We need a bracket that carries the servo of a small robot gripper. It stands on a round mounting disc, 56 mm across, whose face is x = 0; z = 0 is the disc's centre height.

The disc has M4 threads at y = ±21, z = -3, and M3 threads at y = ±8, z = 18.5. The M3 screws also clamp the claw's angle, 26 mm wide, against the front of our part. The servo's lead enters the disc at y = 0, z = -12, and its grommet needs a 7 mm hole in 3 mm of material.

The servo sits on a saddle with a 64 × 20 mm footprint, centred at x = 32, on a surface at z = -25. Two M3 × 5 screws at y = ±27.75 go through its 2 mm feet. A hand may lean on the front edge with 100 N. Coolant splash; 600 a year.

One upright face and one level shelf call for a bent L. I laser cut it from 3 mm 5052-H32, which takes the bend at an inner radius of 3 mm, and anodise it. No tool is needed at 600 a year.

The upright runs from z = -28 to 24 and holds the clearance holes for disc and claw. The shelf's top lies at z = -25 and reaches out to x = 48, past the saddle. A width of 65 mm covers the 64 mm footprint.

The sheet is thick enough to take the saddle's M3 threads: the screws go 3 mm into it. It also suits the grommet.

A hand's 100 N at the front edge bends the upright with at most 100 × 46.5 = 4,650 N mm. Across the two M4 holes the section modulus is 84 mm³, so the stress is 55 MPa. The upper corners have a 22 mm radius and the shelf's 8 mm, so no sharp corner meets a hand.

CAD program (CadQuery, mm):

```python
"""Gripper frame."""

import math
import cadquery as cq

CLEAR = {2: 2.4, 2.5: 2.9, 3: 3.4, 4: 4.5, 5: 5.5, 6: 6.6, 8: 9}
LEAD_GROMMET = (7, 2.2, 3)
LEAD_Z = -12
FRAME_W, FRAME_TOP, FRAME_LOW, FRAME_L, FRAME_T, FRAME_CROWN, FRAME_CORNER, FRAME_SCREW = 65, 24, 28, 48, 3, 22, 8, (21, -3)
ANGLE_SCREW_Y = 8
ANGLE_SCREW_Z = 10.5
PALM_Z = 2
PALM_T = 6
CRANK_PIVOT = (60, 18)
MODULE, CRANK_TEETH, PINION_TEETH = 1.5, 24, 17
SERVO_OFFSET = 5.4
SADDLE_SCREWS = 55.5
PINION_X = CRANK_PIVOT[0] - math.sqrt((MODULE * (CRANK_TEETH + PINION_TEETH) / 2) ** 2 - (CRANK_PIVOT[1] - SERVO_OFFSET) ** 2)
SHELF_TOP = FRAME_T - FRAME_LOW


def pair(y, z):
    return [(-y, z), (y, z)]


ANGLE_SCREWS = pair(ANGLE_SCREW_Y, PALM_Z + PALM_T + ANGLE_SCREW_Z)
SADDLE_FEET = [(PINION_X, side * SADDLE_SCREWS / 2) for side in (-1, 1)]

bracket = (
    cq.Workplane("XZ")
    .moveTo(0, FRAME_TOP)
    .lineTo(0, 2 * FRAME_T - FRAME_LOW)
    .tangentArcPoint((2 * FRAME_T, -2 * FRAME_T))
    .lineTo(FRAME_L, -FRAME_LOW)
    .lineTo(FRAME_L, SHELF_TOP)
    .lineTo(2 * FRAME_T, SHELF_TOP)
    .tangentArcPoint((-FRAME_T, FRAME_T))
    .lineTo(FRAME_T, FRAME_TOP)
    .close()
    .extrude(FRAME_W / 2, both=True)
)
bracket = bracket.edges("|X and >Z").fillet(FRAME_CROWN)
bracket = bracket.edges("|Z and >X").fillet(FRAME_CORNER)
bracket = (
    bracket.copyWorkplane(cq.Workplane("YZ", origin=(FRAME_T, 0, 0)))
    .pushPoints(pair(*FRAME_SCREW))
    .hole(CLEAR[4], FRAME_T)
    .pushPoints(ANGLE_SCREWS)
    .hole(CLEAR[3], FRAME_T)
    .pushPoints([(0, LEAD_Z)])
    .hole(LEAD_GROMMET[0], FRAME_T)
)
bracket = (
    bracket.copyWorkplane(cq.Workplane("XY", origin=(0, 0, SHELF_TOP)))
    .pushPoints(SADDLE_FEET)
    .hole(3, FRAME_T)
)

result = bracket
```
